Each tooth of a motor's stator needs a former that carries its coil and insulates it from the iron; the motor runs from a 325 V bus, its turning part has no earth, and the winding may reach 120 °C. Taking the tooth's root as zero, the tooth is 9.5 mm wide, 38.9 mm high and 23.5 mm long, with straight flanks. The root lies 95 mm from the motor's axis and the next tooth stands 10° away, with a 0.25 mm film midway between. The coil has 36 turns of 1.06 mm enamelled wire, is wound before fitting, and must stay at least 2.4 mm from the iron at the root. Resin later fills all gaps. 18,000 a year.

Insulation without a seam means a closed tube that slides over the tooth. At 18,000 a year it is injection moulded in PBT-GF30 V0, which takes the heat and does not feed a flame. The mould parts across the tooth's width, and a slide forms the tooth's room.

That room is 9.7 × 39.3 mm at its tight outer end. Its 0.6° draft opens toward the root, which leads the tooth in. The walls are 0.85 mm at the thin end.

A 1.6 mm foot and a flange of about 1.06 mm keep the wire 2.6 mm from the yoke. Between the flanges 18.8 mm is left, enough for 16 turns in a layer. The flanges are 16.4 mm wide inside and 19.9 mm outside because the slot widens outward; each stays about 0.1 mm clear of the film. Corners of 1.2 mm on the tube ease the wire round.

The part in build123d (millimetres):

```python
"""Bobbin. A tooth's insulation in one closed piece. X runs out along the tooth from its root, and z = 0 is the middle of the stack."""

import math
from build123d import *

EDGE = 1
SHEET_T = 0.35
FILM = 0.005
SHEETS = 108
TOOTH_W = 9.5
SHEET_PITCH = SHEET_T + 2 * FILM
STACK_H = SHEETS * SHEET_PITCH
BOBBIN_WALL, BOBBIN_R, BOBBIN_FILLET, MOULD_DRAFT = 0.85, 1.2, 0.3, 0.6
BOBBIN_PLAY, BOBBIN_END_PLAY = 0.1, 0.2  # at each flank of the tooth, and at each end of the stack
BOBBIN_FOOT, BOBBIN_INNER_W, BOBBIN_OUTER_W, BOBBIN_RIM = 1.6, 16.4, 19.9, 0.5  # foot and flange keep the wire 2.6 from the yoke
COIL_L = 18.8
COIL_END = 3.3


def drafted(height, angle):
    return height * math.tan(math.radians(angle))


BOBBIN_FLANGE = BOBBIN_WALL + 2 * drafted(BOBBIN_OUTER_W / 2, MOULD_DRAFT)
BOBBIN_L = BOBBIN_FOOT + COIL_L + 2 * BOBBIN_FLANGE
BOBBIN_OPEN_W, BOBBIN_OPEN_H = TOOTH_W + 2 * BOBBIN_PLAY, STACK_H + 2 * BOBBIN_END_PLAY
BOBBIN_W, BOBBIN_H = (size + 2 * (drafted(BOBBIN_L, MOULD_DRAFT) + BOBBIN_WALL) for size in (BOBBIN_OPEN_W, BOBBIN_OPEN_H))
COIL_X, COIL_HALF = BOBBIN_FOOT + BOBBIN_FLANGE, BOBBIN_H / 2 + COIL_END
FLANGE_H = 2 * (COIL_HALF + BOBBIN_RIM)


def bobbin_block():
    """The tube and its two flanges, before the tooth's room is taken out; all is drafted from the parting, in the middle of the tooth's width."""
    ridge = BOBBIN_H / 2 + drafted(BOBBIN_W / 2, MOULD_DRAFT)
    with BuildPart() as bobbin:
        with BuildSketch(), Locations((BOBBIN_PLAY, 0)):
            Rectangle(BOBBIN_L - BOBBIN_FLANGE / 2, 2 * ridge, align=(Align.MIN, Align.CENTER))
        extrude(amount=BOBBIN_W / 2, taper=MOULD_DRAFT)
        fillet(bobbin.edges().filter_by(Axis.X).group_by(Axis.Z)[-1], BOBBIN_R)
        for x, width in ((BOBBIN_FOOT, BOBBIN_INNER_W), (COIL_X + COIL_L, BOBBIN_OUTER_W)):
            with BuildSketch(), Locations((x, 0)):
                Rectangle(BOBBIN_FLANGE, FLANGE_H, align=(Align.MIN, Align.CENTER))
            extrude(amount=width / 2, taper=MOULD_DRAFT)
        on_tube = [e for e in bobbin.edges() if e.bounding_box().size.X < BOBBIN_FLANGE / 2 and abs(e.center().Y) < ridge and 0 < e.center().Z < BOBBIN_W / 2 + 0.01]
        fillet([e for e in on_tube if BOBBIN_FOOT / 2 < e.center().X < BOBBIN_L - BOBBIN_FLANGE / 2], BOBBIN_FILLET)
        mirror(about=Plane.XY)
    return Rot(90, 0, 0) * bobbin.part


def bobbin_window(past=0):
    """The tooth's room; its draft opens toward the foot, which leads the tooth in."""
    with BuildPart() as window:
        for x in (-past, BOBBIN_L + past):
            grown = 2 * drafted(BOBBIN_L - x, MOULD_DRAFT)
            with BuildSketch(Plane.YZ.offset(x)):
                RectangleRounded(BOBBIN_OPEN_W + grown, BOBBIN_OPEN_H + grown, BOBBIN_FILLET)
        loft(ruled=True)
    return window.part


with BuildPart() as bobbin:
    add(bobbin_block())
    add(bobbin_window(EDGE), mode=Mode.SUBTRACT)

result = bobbin.part
```
